The rover's head needs a dark band round its middle, through which a stereo camera looks out. Four a year; sun and dust.

Origin on the head's tilt axis, x forward, z up.
- Above: the crown's lower rim at z = 18, a rounded rectangle from x = -77 to 155 and ±114 mm wide, with 72 mm corners. The band hangs from it.
- Below: the jaw. It meets the band at z = -24 in front. Behind x = 43 the joint rises in a straight line, to z = 14 at x = -87. At z = -24 the jaw's outline runs from x = -59 to 145, ±98 mm wide, with 60 mm corners.
- Camera: two lens barrels, 17 mm across with a 13 mm opening, at ±32 mm and z = 2, ending at x = 164. The lenses see 85 degrees, and nothing may stand in their view.
- Neck: so that the head can nod, a space 112 mm round the tilt axis, ±60 mm wide, stays free below z = -8.

No load but handling and the weight of the jaw, which hangs from the band.

This band curves in two directions and changes outline from crown to jaw. For four a year I print it in PA12 powder and paint it black.

The outside blends between the two given outlines, 2 mm proud of the crown in front, and bulges to about x = 166 at lens height, so the barrels end practically flush in their holes. That keeps the wall out of an 85 degree view; a lens set back behind it would see the hole's edge. The holes are 17.6 mm, 0.3 mm clear of the barrels all round.

The wall is 4 mm thick, because its edges are the glue faces for crown and jaw. Along the rising joint the band tapers from 42 mm high in front to about 7 mm at the back. The slanted cut would leave a knife edge there, which doesn't form well in powder. I therefore trim the inside along it, to leave a blunt rim about 3 mm wide, and give the upper and lower rims a straight land of 1.5 mm.

CAD program (FreeCAD, mm):

```python
"""Visor, in the rover's coordinates: the head's tilt axis, the brief's origin, lies at x = 757, z = 1150."""

import math

import FreeCAD as App
import Part
from FreeCAD import Vector

SERVO_L = 80
HORN_L = 8
TILT_Z = 72
FORK_Y = SERVO_L / 2 + HORN_L
COVER_WALL = 2
SHOULDER_X = 757
NECK_Z = 1070
HEAD_Z = NECK_Z + HORN_L + TILT_Z
VISOR_ROWS = [(1126, 698, 902, 98, 60), (1140, 689, 917, 109, 67), (1154, 683, 923, 115, 72), (1168, 680, 914, 114, 72)]
FACE_X = 870
EYE_Z = 1152
VISOR_SWEEP = ((670, 1164), (800, 1126))
VISOR_LAND, VISOR_RIM = 1.5, 3  # its rims are blunt inside: their land, and the width of the swept one
EYE_Y = 32
EYE_BARREL = (17, 51)
X = Vector(1, 0, 0)
Y = Vector(0, 1, 0)
Z = Vector(0, 0, 1)


def outline(row, inset=0, lift=0):
    """A row's rounded rectangle, as a wire."""
    z, back, front, half, corner = row
    back, front, half, r = back + inset, front - inset, half - inset, corner - inset
    d = r * (1 - math.sqrt(0.5))

    def p(x, y):
        return Vector(x, y, z + lift)

    curves = [
        Part.LineSegment(p(back + r, -half), p(front - r, -half)),
        Part.Arc(p(front - r, -half), p(front - d, -half + d), p(front, -half + r)),
        Part.LineSegment(p(front, -half + r), p(front, half - r)),
        Part.Arc(p(front, half - r), p(front - d, half - d), p(front - r, half)),
        Part.LineSegment(p(front - r, half), p(back + r, half)),
        Part.Arc(p(back + r, half), p(back + d, half - d), p(back, half - r)),
        Part.LineSegment(p(back, half - r), p(back, -half + r)),
        Part.Arc(p(back, -half + r), p(back + d, -half + d), p(back + r, -half)),
    ]
    return Part.Wire([c.toShape() for c in curves])


def skin(rows, inset=0, top=0, bottom=0):
    """A body through rows of rounded rectangles. The room inside it is inset, and its ends are moved up by top and bottom."""
    lifts = [bottom, *[0] * (len(rows) - 2), top]
    wires = [outline(row, inset, lift) for row, lift in zip(rows, lifts)]
    return Part.makeLoft(wires, True, False, False, 8)


def neck_room():
    """What the neck sweeps under the head."""
    half = FORK_Y + 12
    room = Part.makeCylinder(112, 2 * half, Vector(SHOULDER_X, -half, HEAD_Z), Y)
    return room.cut(Part.makeBox(240, 2 * half, 130, Vector(SHOULDER_X - 120, -half, HEAD_Z - 8)))


def seam_point(x, y):
    (back, high), (front, low) = VISOR_SWEEP
    return Vector(x, y, low + (x - front) * (high - low) / (back - front))


def visor_seam():
    corners = [seam_point(x, y) for x, y in ((600, -150), (1000, -150), (1000, 150), (600, 150))]
    return Part.Face(Part.makePolygon(corners + corners[:1]))


def visor_band():
    """The band round the head: the visor above a line that rises to the back."""
    band = skin(VISOR_ROWS)
    band = band.cut(skin(VISOR_ROWS, 2 * COVER_WALL, -VISOR_LAND, VISOR_LAND))
    for rim in (VISOR_ROWS[0], VISOR_ROWS[-1]):
        opening = Part.Face(outline(rim, 2 * COVER_WALL, -VISOR_LAND))
        band = band.cut(opening.extrude(Z * (2 * VISOR_LAND)))
    return band.common(visor_seam().extrude(Z * 200))


def swept_rim():
    """The room inside the swept rim, with one smooth curve along each side."""
    section = visor_seam().common(skin(VISOR_ROWS, VISOR_RIM))
    sides = []
    for side in (-1, 1):
        edges = [e for e in section.Edges if side * e.CenterOfMass.y > 1]
        points = Part.Wire(Part.sortEdges(edges)[0]).discretize(100)
        sides.append([seam_point(p.x, p.y) for p in sorted(points, key=lambda p: p.x)])
    curves = []
    for points in sides:
        curve = Part.BSplineCurve()
        curve.interpolate(points)
        curves.append(curve.toShape())
    right, left = sides
    front = Part.LineSegment(right[-1], left[-1]).toShape()
    back = Part.LineSegment(left[0], right[0]).toShape()
    face = Part.Face(Part.Wire([curves[0], front, curves[1], back]))
    return face.translated(Z * (-2 * COVER_WALL)).extrude(Z * (4 * COVER_WALL))


visor = visor_band()
visor = visor.cut(swept_rim())
visor = visor.cut(neck_room())
for y in (-EYE_Y, EYE_Y):
    # the lenses end flush in these
    visor = visor.cut(Part.makeCylinder((EYE_BARREL[0] + 0.6) / 2, 40, Vector(FACE_X + 60, y, EYE_Z), -X))

result = visor
Part.show(result)
```
